When a cherry pitter opens, something has to hold the fruit down while the plunger pulls out. That is this part, and it also ends the closing stroke.

Datum: cup axis and underside of the 0.8 mm floor, x rearward, z up, mm. The cup's flange lies on the floor, 11.3 radius. Behind it the floor offers 18 between walls. A 26 mm cherry in the cup tops out at z 22.7 and needs 10 of finger room.

The plunger is a 5.5 rod near the cup's axis. When open, its tip stands at x 3.6 with its lowest edge at z 41.3, and the fruit must be off by then. When shut, its 8 mm collar is at your height, its rear edge at x 8.8, and may prop you.

Stop the upper arm's roof at x 17, z 39.4, measured 7.5 either side of the middle. Load there: 130 N down. Fruit pulls up with 6 N at most. Acid juice, dishwasher. 200,000 a year.

The fork's underside can lie anywhere between about z 33, for the fingers, and z 40, for the tip to clear the fruit. It is set at 37.

One bent strip of 1 mm 304 does both jobs: a foot, a leg, and a fork reaching forward over the cup. A progressive die makes it complete. The two main bends have 1.2 mm inside radius, just over the thickness.

The slot is 8.5 mm wide. That gives the rod 1.5 mm a side and still lets the 8 mm collar in. The slot's end at x 9.1 leaves 0.3 mm behind the collar, so the leg can tip only that far. Over 36 mm of height this bends it to 3 × 193,000 × 0.3 × 0.5 / 36² = 67 MPa.

The knee between leg and fork takes the roof, so the load goes down close to the leg. The leg is 17.2 mm wide at the foot and 15.2 at the top. The foot points forward and is cut to 11.4 mm radius, so the cup's flange locates it for spot welding.

CAD program (OpenSCAD, mm):

```openscad
// Stripper.

$fn = 96;

T = 0.8;  // sheet of the lower arm and the cup
FORM_H = 30;  // reach of the solids that trim the strip, ample for its size
HEAD_R = 12.7;
STRIPPER_T = 1;
STRIPPER_START = [9, T + STRIPPER_T / 2];
STRIPPER_LEGS = [[11.9, 96.5, 1.2], [34.5, 84.5, 1.2], [8.4, 14, 3], [4.4, -24, 3], [4.6, 0, 0]];  // foot, leg, fork, dip, prongs
FOOT_HALF = 8.6;
FORK_HALF = 7.6;
FORK_SIDE = [[16, FORK_HALF], [9.7, 7.1], [9.4, 6.7], [2, 6.5], [-2, 5.9]];  // along, half width
SLOT_W = 8.5;
SLOT_END = 9.1;
PRONG_R = 0.7;
CUP_RIM_R = 11.3;
FOOT_R = CUP_RIM_R + 0.1;  // the foot fits round the flange, which locates it for welding

ARC_STEPS = 24;  // facets of a bend or a rounded corner
eps = 0.01;

function normal(way) = [-sin(way), cos(way)];

// Points of the middle line of a bent strip, or of a line beside it: each bend gives ARC_STEPS + 1 points.
function strip_line(start, heading, legs, t, side = 0, i = 0) =
    i == len(legs) ? [start + side * normal(heading)] :
    let (
        length = legs[i][0],
        turn = legs[i][1],
        r = sign(turn) * (legs[i][2] + t / 2),
        centre = start + length * [cos(heading), sin(heading)] + r * normal(heading)
    )
    concat(
        [start + side * normal(heading)],
        turn == 0 ? [] : [
            for (k = [0 : ARC_STEPS - 1])
                centre - (r - side) * normal(heading + turn * k / ARC_STEPS)
        ],
        strip_line(centre - r * normal(heading + turn), heading + turn, legs, t, side, i + 1)
    );

// Arc that rounds the corner p on the way from a to b.
function round_corner(a, p, b, r) =
    let (
        u = (a - p) / norm(a - p),
        v = (b - p) / norm(b - p),
        half_angle = acos(u * v) / 2,
        centre = p + (u + v) / norm(u + v) * r / sin(half_angle),
        from = p + u * r / tan(half_angle) - centre,
        first = atan2(from[1], from[0]),
        sweep = -sign(cross(u, v)) * (180 - 2 * half_angle)
    )
    [
        for (k = [0 : ARC_STEPS])
            let (angle = first + sweep * k / ARC_STEPS)
            centre + r * [cos(angle), sin(angle)]
    ];

module bent_strip(start, heading, legs, t, width) {
    left = strip_line(start, heading, legs, t, t / 2);
    right = strip_line(start, heading, legs, t, -t / 2);
    rotate([90, 0, 0])
        linear_extrude(height = width, center = true)
            polygon(concat(left, [for (i = [len(right) - 1 : -1 : 0]) right[i]]));
}

line = strip_line(STRIPPER_START, 0, STRIPPER_LEGS, STRIPPER_T);
low = line[ARC_STEPS + 1][1];  // ends of the leg
high = line[ARC_STEPS + 2][1];

// the leg narrows toward the fork
module leg_form() {
    half = [[FOOT_HALF, 0], [FOOT_HALF, low], [FORK_HALF, high], [FORK_HALF, 2 * high]];
    rotate([90, 0, 90])
        linear_extrude(height = 2 * FORM_H, center = true)
            polygon(concat(half, [for (i = [len(half) - 1 : -1 : 0]) [-half[i][0], half[i][1]]]));
}

// what is cut away beside and between the prongs
module scrap() {
    root = FORK_SIDE[0][0];
    end = FORK_SIDE[4];
    tip = end[0];
    inner = [tip, SLOT_W / 2];
    polygon(concat(
        [for (i = [0 : 3]) FORK_SIDE[i]],
        round_corner(FORK_SIDE[3], end, inner, PRONG_R),
        round_corner(end, inner, [0, SLOT_W / 2], PRONG_R),
        [[0, SLOT_W / 2], [0, 0], [-HEAD_R, 0], [-HEAD_R, HEAD_R], [root, HEAD_R]]
    ));
}

module slot() {
    hull()
        for (x = [SLOT_END - 2 * HEAD_R + SLOT_W / 2, SLOT_END - SLOT_W / 2])
            translate([x, 0])
                circle(d = SLOT_W);
}

module stripper() {
    difference() {
        intersection() {
            bent_strip(STRIPPER_START, 0, STRIPPER_LEGS, STRIPPER_T, 2 * (FOOT_HALF + eps));
            leg_form();
        }

        translate([0, 0, high])
            linear_extrude(height = 10, center = true)
                union() {
                    scrap();
                    mirror([0, 1]) scrap();
                    slot();
                }

        cylinder(h = FORM_H, r = FOOT_R, center = true);
    }
}

stripper();
```
